Please draw the upper half of a hollow arm that holds a thermometer before a robot's forehead. Datum: the joint plane between the halves, x forward, y left, z up.

- Lower half: same outline, glued on at z 0, with 2.3 mm locating holes at (35, −153) and (90, −106).
- Root: the arm's axis starts near (−2, −153), its end is at about x −14, and it lies in a glued support up to about x 25.
- Sensor: faces forward on an axis at y −60, z 0, in a 22 mm ring whose front is at x 112. The sensor reaches back to x 101.
- A 2 mm cable runs inside from sensor to root.
- Between y −90 and 0 stay ahead of x 68, where the face is. Go no further left than y −30, for the camera's view.

A child pulls down with 90 N at (90, −106). Smooth to the touch, black, indoors. 1,000 needed yearly.

Splitting the arm lengthwise lets a bent tube be moulded without a curved core. Each half draws straight off the joint plane. The material is black ABS.

The tube grows from 25 mm at the root to 33 mm, with a 2.5 mm wall and a dome at each end, so there is no edge to catch a hand. From the load to the support is about 80 mm: 90 N × 80 mm = 7.2 N m. On the closed tube, about 30 mm thick there, that is roughly 5 MPa. It counts on the glue joint carrying the shear, which is to be tested.

Two posts inside end in 2.1 mm pins, 3 mm long, that drop into the lower half's holes and line the halves up for gluing. Solid posts would be 5.9 mm thick where they meet the 2.5 mm wall, and each would leave a sink mark on top of the arm. So each post is a cross of two ribs, which grow by their draft from 1.2 mm at the joint to 1.5 mm at the wall, 0.6 of its thickness. The pin is the cross's middle, trimmed round: it bears on four sides of its hole, and has no undercut where it meets the ribs.

At the tip a 26 mm barrel faces forward. Its 22.3 mm seat takes the ring with room for glue, and runs back to x 99, 2 mm behind the sensor, for the cable.

CAD program (CadQuery, mm):

```python
"""Boom top."""

import math
import cadquery as cq

DRAFT = 0.75  # degrees; ribs take 0.7 of it
BOSS_D = 5.6
POST_RIB = 1.15  # where it starts, below the pin's end; it grows by its draft to 1.5 at the wall, 0.6 of the wall's thickness
PILOT_D = 2.3
BOOM_ROOT_D = 25
BOOM_D = 33
BOOM_PATH = [(-2, -153.5), (35, -153), (70, -138), (90, -106), (94, -72), (94, -54)]
THERMOMETER_AT, THERMOMETER_D = (111, -60), 22
GLUE_GAP = 0.15
X, Y, Z = cq.Vector(1, 0, 0), cq.Vector(0, 1, 0), cq.Vector(0, 0, 1)
SLOPE = math.tan(math.radians(DRAFT))
FAR = 1200


def polar(radius, degrees):
    return radius * math.cos(math.radians(degrees)), radius * math.sin(math.radians(degrees))


def fin(at, x, y, length):
    """A drafted rib that rises from a rectangle of x by y."""
    growth = 2 * 0.7 * SLOPE * length
    return (
        cq.Workplane("XY", origin=at)
        .rect(x, y)
        .workplane(offset=length)
        .rect(x + growth, y + growth)
        .loft(ruled=True, clean=False)
    )


def even(rows, count):
    """Rows at even steps, on curves that pass through the given ones and never overshoot them."""
    steps = [math.hypot(b[0] - a[0], max(abs(v - u) for u, v in zip(a[1:], b[1:]))) for a, b in zip(rows, rows[1:])]
    rates = [[(v - u) / h for u, v in zip(a, b)] for a, b, h in zip(rows, rows[1:], steps)]
    slopes = [rates[0], *([2 * p * q / (p + q) if p * q > 0 else 0 for p, q in zip(a, b)] for a, b in zip(rates, rates[1:])), rates[-1]]
    out = []
    for i in range(count):
        s, k = i * sum(steps) / (count - 1), 0
        while k < len(steps) - 1 and s > steps[k]:
            s, k = s - steps[k], k + 1
        t, h = s / steps[k], steps[k]
        out.append([(1 + 2 * t) * (1 - t) ** 2 * a + t * (1 - t) ** 2 * h * p + t * t * (3 - 2 * t) * b + t * t * (t - 1) * h * q
                    for a, b, p, q in zip(rows[k], rows[k + 1], slopes[k], slopes[k + 1])])
    return out


def outline(points):
    """A smooth wire round the points."""
    half = len(points) // 2
    ways = [((points[k + 1] - points[k - 1]) * 8 - (points[k + 2] - points[k - 2])) * (1 / 12) for k in (0, half)]
    runs = (points[:half + 1], ways), (points[half:] + points[:1], ways[::-1])
    return cq.Wire.assembleEdges([
        cq.Edge.makeSpline(run, tangents=tangents, parameters=list(range(half + 1)), scale=False)
        for run, tangents in runs
    ])


def post(at):
    """A cross of two ribs; it starts below the joint plane, where its middle is trimmed to the round pin."""
    return [fin((*at, -4), x, y, 22) for x, y in ((BOSS_D, POST_RIB), (POST_RIB, BOSS_D))]


def boom_tube(by=0):
    """The arm that holds the thermometer before the brow: a tube with a dome at each end."""
    path = cq.Edge.makeSpline([cq.Vector(*p) for p in BOOM_PATH], tangents=[X, Y])
    length = path.Length()
    root, tip = ([polar(d / 2 + by, angle) for angle in (0, 25, 45, 60, 72, 82)] for d in (BOOM_ROOT_D, BOOM_D))
    rows = [*((-out, r) for r, out in root[::-1]), (length / 3, BOOM_D / 2 + by), *((length + out, r) for r, out in tip)]
    rings = []
    for run, radius in even(rows, 44):
        t = min(max(run / length, 0), 1)
        way = path.tangentAt(t)
        section = cq.Plane(path.positionAt(t) + way * (run - t * length), xDir=Z, normal=way)
        rings.append([section.toWorldCoords((*polar(radius, 30 * k + 30), 0)) for k in range(12)])
    return cq.Workplane(obj=cq.Solid.makeLoft([outline(ring) for ring in rings]))


BOOM_PINS = [BOOM_PATH[1], BOOM_PATH[3]]


def boom_form():
    # the thermometer's cup, turned about an axis along X, with its outer edges broken
    radius, edge = THERMOMETER_D / 2 + 2, 0.6
    cup = (
        cq.Workplane(cq.Plane((*THERMOMETER_AT, 0), xDir=(0, 0, 1), normal=(0, 1, 0)))
        .polyline([
            (0, 1),
            (radius - edge, 1),
            (radius, 1 - edge),
            (radius, -17 + edge),
            (radius - edge, -17),
            (0, -17),
        ])
        .close()
        .revolve(360, (0, 0), (0, 1), clean=False)
    )
    return boom_tube().union(cup, clean=False)


def boom_hollow():
    """Of the upper half; pins on its posts line it up with the lower one's bosses."""
    seat = cq.Workplane("XY", origin=(THERMOMETER_AT[0] + 2, THERMOMETER_AT[1], 0)).cylinder(
        14, THERMOMETER_D / 2 + GLUE_GAP, direct=X * -1, centered=(True, True, False)
    )
    hollow = boom_tube(-2.5).union(seat, clean=False)
    for at in BOOM_PINS:
        for rib in post(at):
            hollow = hollow.cut(rib, clean=False)
    return hollow


def boom_beyond():
    """All that lies below the parting, except the pins."""
    pins = cq.Workplane("XY").pushPoints(BOOM_PINS).cylinder(
        3, (PILOT_D - 0.2) / 2, direct=Z * -1, centered=(True, True, False), clean=False
    )
    return (
        cq.Workplane("XY", origin=(0, 0, -FAR))
        .box(2 * FAR, 2 * FAR, FAR, centered=(True, True, False))
        .cut(pins, clean=False)
    )


result = boom_form().cut(boom_beyond(), clean=False).cut(boom_hollow(), clean=False)
```
